At the lower end of a finned water coil, one sheet closes the fin block, holds the tubes lengthwise and ties two rails together. Measure from the block's room-side, hinge-side corner; "out" means away from the fins, "across" away from the hinge.

- The block's end is 82.5 mm deep and 587.4 mm wide.
- 54 copper tubes pass through in three rows, 13.7, 41.2 and 68.7 mm back. Each row has 18 at 31.75 mm pitch, starting 15.9 mm across in the outer rows and 31.75 mm across in the middle one. They go in at 9.52 mm and are then expanded to 9.88 mm.
- Rail webs lie against both short edges. Each takes two 4 mm rivets, 12 mm out, 27.5 and 55 mm back.
- A pipe clip's standoff, 8.7 mm in diameter, is pressed in from the room side and stands out at the back, 16 mm out and 120 mm across. The clip may see a 200 N hose pull.
- Pipes and a header begin 29 mm out.
- The air is dry. 1,200 are needed a year.

The sheet has to grip 54 tubes that are expanded in place, so each hole gets a drawn collar, 3 mm high overall and 9.8 mm in bore. The tube slides in with 0.28 mm of play and ends 0.08 mm tight. A plain hole in the same sheet would give half that length of grip.

I punch and collar it on the turret from 1.5 mm galvanised steel, then fold all four edges outward, away from the fins. The two short edges become 20 mm tabs for the rail rivets. The front flange is 15 mm and stiffens the sheet. The rear one is 28 mm, because the standoff's centre is 16 mm out and needs metal all round; 7.6 mm remains beyond its hole, and the flange still stops short of the pipes. Flanges and tabs end 4 mm from the corners, so that the folds don't run into each other.

The model, in CadQuery:

```python
"""Lower end sheet. x runs back from the room side, y across from the hinge, z out from the fins."""

from math import cos, radians
import cadquery as cq

PITCH = 31.75
CIRCUITS = 18
ROWS = 3
STAGGER = 30  # the middle row lies half a pitch further from the hinge
ROW_PITCH = PITCH * cos(radians(STAGGER))
ROW_Y = [(row + 0.5) * ROW_PITCH for row in range(ROWS)]
ROW_Z = [PITCH / 2, PITCH, PITCH / 2]
HOLES = [(y, z + i * PITCH) for y, z in zip(ROW_Y, ROW_Z) for i in range(CIRCUITS)]
DEPTH = ROWS * ROW_PITCH
HEIGHT = (CIRCUITS + 0.5) * PITCH
SHEET_T = 1.5
BEND_R = 1.5
COLLAR_H = 1.5
CORNER = 4  # flanges and tabs end this far from a corner
END_FLANGE = 15
CLIP_FLANGE = 28  # the rear flange, which holds the clip's standoff
TAB = 20
RIVET_HOLE = 4.2
RIVET_X = 12
TAB_RIVET_Y = [ROW_PITCH, 2 * ROW_PITCH]
COLLAR_D = 9.8
HEADER_X = 42  # from the fins
CLIP_REACH = 26
STANDOFF_D = 8.7
SUPPLY_CLIP_X, SUPPLY_CLIP_Z = HEADER_X - CLIP_REACH, 120


def channel(plane, width, left_leg, right_leg, radius=BEND_R):
    """Section of a folded channel: its back on the x axis, its legs toward +y."""
    outer = radius + SHEET_T
    return (
        plane.moveTo(0, left_leg)
        .lineTo(0, outer)
        .tangentArcPoint((outer, -outer))
        .lineTo(width - outer, 0)
        .tangentArcPoint((outer, outer))
        .lineTo(width, right_leg)
        .lineTo(width - SHEET_T, right_leg)
        .lineTo(width - SHEET_T, outer)
        .tangentArcPoint((-radius, -radius))
        .lineTo(outer, SHEET_T)
        .tangentArcPoint((-radius, radius))
        .lineTo(SHEET_T, left_leg)
        .close()
    )


def collared(sheet, bore):
    """The sheet with a drawn collar round each tube hole."""
    holes = cq.Workplane("XY").pushPoints(HOLES)
    collars = holes.circle((bore + SHEET_T) / 2).extrude(SHEET_T + COLLAR_H)
    bores = (
        cq.Workplane("XY").pushPoints(HOLES).circle(bore / 2).extrude(SHEET_T + COLLAR_H)
    )
    return sheet.union(collars).cut(bores)


flanges = channel(
    cq.Workplane("XZ", origin=(0, CORNER, 0)), DEPTH, END_FLANGE, CLIP_FLANGE
).extrude(2 * CORNER - HEIGHT)
tabs = channel(
    cq.Workplane("YZ", origin=(CORNER, 0, 0)), HEIGHT, TAB, TAB
).extrude(DEPTH - 2 * CORNER)

rivet_holes = (
    cq.Workplane("XZ")
    .pushPoints([(y, RIVET_X) for y in TAB_RIVET_Y])
    .circle(RIVET_HOLE / 2)
    .extrude(-HEIGHT)
)
standoff_hole = (
    cq.Workplane("YZ", origin=(DEPTH, 0, 0))
    .moveTo(SUPPLY_CLIP_Z, SUPPLY_CLIP_X)
    .circle(STANDOFF_D / 2)
    .extrude(-SHEET_T)
)

sheet = flanges.union(tabs).cut(rivet_holes).cut(standoff_hole)

result = collared(sheet, COLLAR_D)
```
